- Top panel of the control console on a walk-behind screed, used with gloves and hosed down.
- Datum: the console's middle; x toward the operator, y across.
- It closes a sheet tray 230 mm long in x. The tray hangs between two side plates whose outer faces are at y = ±258.5. A sponge gasket lies on the tray's rim along the two long sides, and on the side plates' top edges, level with it, at the two ends.
- The tray's rim has eight M5 nuts at x = ±102, y = ±70 and ±210.
- It carries two joysticks (29 mm neck, two M4 screws 48 mm apart), an emergency stop and a key switch for 22 mm holes, and a display (body 76 x 170 mm, four M4 screws on 60 x 186 mm). The key switch has a lug against turning.
- Each joystick's body below the panel is 40 x 60 mm.
- 200 a year.

Everything here is a hole in a flat sheet, so the panel is laser-cut from 1.9 mm DC01 in one go and needs no fold. It measures 230 x 517 mm and covers the side plates' top edges as well as the tray, so that water runs off outside the gasket.

The display's opening is 77 x 171 mm, half a millimetre larger all round than its body. It lies on the operator's side, centred 40 mm from the middle. The other controls stand in a row behind it, at x = -68: joysticks at y = ±175, stop and key at ±80. That keeps at least 95 mm from centre to centre for a gloved hand, and leaves 58 mm of sheet between the switch holes and the display, where a slap on the stop bends the panel.

The joystick holes are 30 mm and the switch holes 22.3 mm. A notch in the key switch's hole takes its lug.

CAD program (CadQuery, mm):

```python
"""Console panel."""

import cadquery as cq

SHEET = 1.9
PLATE = 6.35
TUBE = 40
CLEAR = {3: 3.4, 4: 4.5, 5: 5.5, 6: 6.6, 8: 9, 10: 11, 12: 13.5, 16: 17.5, 20: 21}  # screw holes
SIDES = (-1, 1)  # near, far
HALF_W = 300
PANEL_GAP = 1.5  # on each side, between the machine's covers and its frame
INNER_HALF_W = HALF_W - PANEL_GAP
RETURN_HOLE = 13
CONSOLE_X = 985
CONSOLE_L = 230
CONSOLE_HALF_W = INNER_HALF_W - TUBE - PLATE
CONSOLE_SCREW_Y = (-210, -70, 70, 210)
DISPLAY_X = 1140
DISPLAY_BODY = (76, 170, 30)
DISPLAY_SCREWS = (60, 186)
STICK_X, STICK_Y, STICK_HOLE, STICK_SCREW, BUTTON_Y, BUTTON_HOLE = 1032, 175, 30, 24, 80, 22.3


def corners_of(wide, deep):
    return [(i * wide / 2, k * deep / 2) for k in SIDES for i in SIDES]


def lid_screws(wide, ys):
    return [(s * (wide / 2 - RETURN_HOLE), y) for s in SIDES for y in ys]


CONSOLE_MID = CONSOLE_X + CONSOLE_L / 2
STICK_SCREWS = [(STICK_X, s * STICK_Y + k * STICK_SCREW) for s in SIDES for k in SIDES]

half, x, display = CONSOLE_HALF_W + PLATE, STICK_X - CONSOLE_MID, DISPLAY_X - CONSOLE_MID

# notch for the key switch's lug
notch = cq.Workplane(origin=(x, -BUTTON_Y, 0)).box(2 * 1.7, 13, SHEET, centered=(True, False, False))
window = (
    cq.Workplane(origin=(display, 0, 0))
    .box(DISPLAY_BODY[0] + 1, DISPLAY_BODY[1] + 1, SHEET, centered=(True, True, False))
    .edges("|Z")
    .fillet(3)
)

result = (
    cq.Workplane()
    .box(CONSOLE_L, 2 * half, SHEET, centered=(True, True, False))
    .edges("|Z")
    .fillet(3)
    .cut(notch)
    .cut(window)
    .faces(">Z")
    .workplane(origin=(0, 0, SHEET))
    .pushPoints(lid_screws(CONSOLE_L, CONSOLE_SCREW_Y))
    .hole(CLEAR[5])
    .pushPoints([(x, s * STICK_Y) for s in SIDES])
    .hole(STICK_HOLE)
    .pushPoints([(x, s * BUTTON_Y) for s in SIDES])
    .hole(BUTTON_HOLE)
    .pushPoints([*((x, y) for _, y in STICK_SCREWS), *((display + u, y) for u, y in corners_of(*DISPLAY_SCREWS))])
    .hole(CLEAR[4])
)
```
